The rear wall of a walking robot's pelvis supports both hips from behind and locates the battery. 500 a year.

Datum: centre of the waist joint's lower face, x forward, z up.
- Hip idler discs: faces at x = -19, centres at y = ±17.5, z = -44. They are 19 mm across, with four M2 holes on a 14 mm circle and a centre screw to be reached. They turn freely and pass on no torque.
- Pelvis flange: front of this part at x = -19, M2 threads at y = ±22, z = -6.6.
- Battery: 70 mm along y, 38 along z, centred at z = -22.5, from x = -22.2 to -41.6. A socket on its left end starts at x = -34.8 and opens backward; its solder tails are in front of it.
- Foam pad, stuck to the rear of this part: 56 mm along y, 25 along z, centred at z = -22.5. The battery squeezes it from 3 mm to 2, and it keeps the screw heads off the cells.
- Battery strap, 1.2 mm thick: its hook enters at z = -2.3. The hook has a tongue 5 mm wide, centred, and a 3 mm barb toward +y. It goes in 3 mm to the right and slides left. Two M2 screws at y = ±3, z = -48.5 need threads here.
- The battery pushes with 30 N in any direction in a fall.

Hips and battery share one plate, so the battery's place is fixed straight to the part that carries the idlers. It is 1.2 mm 5052-H32, laser cut, with only two bends.

The lower edge follows the two hip eyes, each 9.5 mm in radius with an 8.5 mm opening. At the ends, tabs fold backward with 0.6 mm of play to the battery. They are 20 mm tall and stop at x = -28.5, because the socket begins 6.3 mm further on and its solder tails need room in between. If the battery hits one tab at its tip, the moment is 30 N x 8.3 mm = 250 N mm, or about 52 MPa in the 20 mm wide root.

The hook's slot is 8.6 by 1.8 mm and set 1.5 mm to the right. The barb passes, then slides left behind solid sheet. For the strap's screws the plate has two 3.6 mm holes for clinch nuts, since 1.2 mm of aluminium holds too little M2 thread.

The model, in FreeCAD:

```python
"""Pelvis back plate. Carries the idlers of both hips, and the battery between its two tabs."""

import math
import FreeCAD as App
import Part
from FreeCAD import Vector

T = 1.2  # thickness of the sheet
BEND_R = 1.2  # inside
BEND = T + BEND_R  # from an outer face to the start of its bend
M2_CLEAR = 2.2
CLINCH_HOLE = 3.6
SPAN = 38
HALF, OUTER = SPAN / 2, SPAN / 2 + T
PCD_R = 7
EYE_HOLE = 8.5
EYE_R = 9.5
FOUR = (0, 90, 180, 270)
HIP_Y = 17.5
HIP_Z = -44
FLANGE_SCREWS = [(-22, -6.6), (22, -6.6)]
PACK_L = 70
PACK_W = 38
PACK_Z = -22.5
PACK_PLAY = 0.6
STRAP_SCREW_Z = -48.5
STRAP_SCREW_Y = 3
TONGUE_HALF = 2.5
BARB = 3
HOOK_PLAY = 0.3
STRAP_SCREWS = [(y, STRAP_SCREW_Z) for y in (-STRAP_SCREW_Y, STRAP_SCREW_Y)]
STRAP_TOP = PACK_Z + PACK_W / 2 + PACK_PLAY + T / 2


def profile(*corners):
    """A face bounded like a belt round pulleys, anticlockwise: (y, z, r) is a round about that centre."""
    rounds = [(Vector(-OUTER, y, z), r) for y, z, r in corners]
    runs = []
    for (a, ra), (b, rb) in zip(rounds, rounds[1:] + rounds[:1]):
        straight = math.sqrt((b - a).Length ** 2 - (rb - ra) ** 2)
        heading = math.atan2((b - a).z, (b - a).y) - math.atan2(rb - ra, straight)
        out = Vector(0, math.sin(heading), -math.cos(heading))
        runs.append((a + out * ra, b + out * rb, out))
    edges = []
    for (start, end, out), (after, _, turned), (centre, r) in zip(runs, runs[1:] + runs[:1], rounds[1:] + rounds[:1]):
        middle = centre + (out + turned).normalize() * r
        edges.append(Part.LineSegment(start, end).toShape())
        edges.append(Part.Arc(end, middle, after).toShape())
    return Part.Face(Part.Wire(edges))


def mirrored(*corners):
    """The corners of a right half, then those of the left half."""
    return [*corners, *[(-c[0], *c[1:]) for c in reversed(corners) if c[0]]]


def on_circle(angles, centre=(0, 0)):
    return [(centre[0] + PCD_R * math.cos(math.radians(a)), centre[1] + PCD_R * math.sin(math.radians(a))) for a in angles]


def holes(points, d=M2_CLEAR):
    return [Part.makeCylinder(d / 2, T, Vector(-OUTER, y, z), Vector(1, 0, 0)) for y, z in points]


def eye(*centres, angles=FOUR):
    """The opening and the screw holes for a servo's disc."""
    return holes(centres, EYE_HOLE) + holes([p for c in centres for p in on_circle(angles, c)])


HIP_EYES = [(-HIP_Y, HIP_Z), (HIP_Y, HIP_Z)]

cheek = PACK_L / 2 + PACK_PLAY + T / 2
root, low, high = cheek - T / 2 - BEND_R, PACK_Z - 7, PACK_Z + 13

plate = profile(*mirrored((HIP_Y, HIP_Z, EYE_R), (root - 6, HIP_Z + 8, 6), (root - 6, -6.1, 6)))
plate = plate.extrude(Vector(T, 0, 0))
slot_w, slot_h = 2 * (TONGUE_HALF + HOOK_PLAY) + BARB, T + 2 * HOOK_PLAY
slot = Part.makeBox(T, slot_w, slot_h, Vector(-OUTER, -BARB / 2 - slot_w / 2, STRAP_TOP - slot_h / 2))
plate = plate.cut(eye(*HIP_EYES) + holes(FLANGE_SCREWS) + holes(STRAP_SCREWS, CLINCH_HOLE) + [slot])

# The bend and the tab on the +y side
centre, up = Vector(-HALF - BEND, root, low), Vector(0, 0, 1)
bend = Part.makeCylinder(BEND, high - low, centre, up, 90)
bend = bend.cut(Part.makeCylinder(BEND_R, high - low, centre, up))
tip = -28.5
tab = Part.makeBox(-HALF - BEND - tip, T, high - low, Vector(tip, cheek - T / 2, low))
corners = [e for e in tab.Edges if e.CenterOfMass.x < tip + 0.01 and e.BoundBox.YLength > T / 2]
tab = tab.makeFillet(4, corners)

sides = [bend, tab]
sides += [s.mirror(Vector(0, 0, 0), Vector(0, 1, 0)) for s in sides]

result = plate.multiFuse(sides).removeSplitter()
Part.show(result)
```
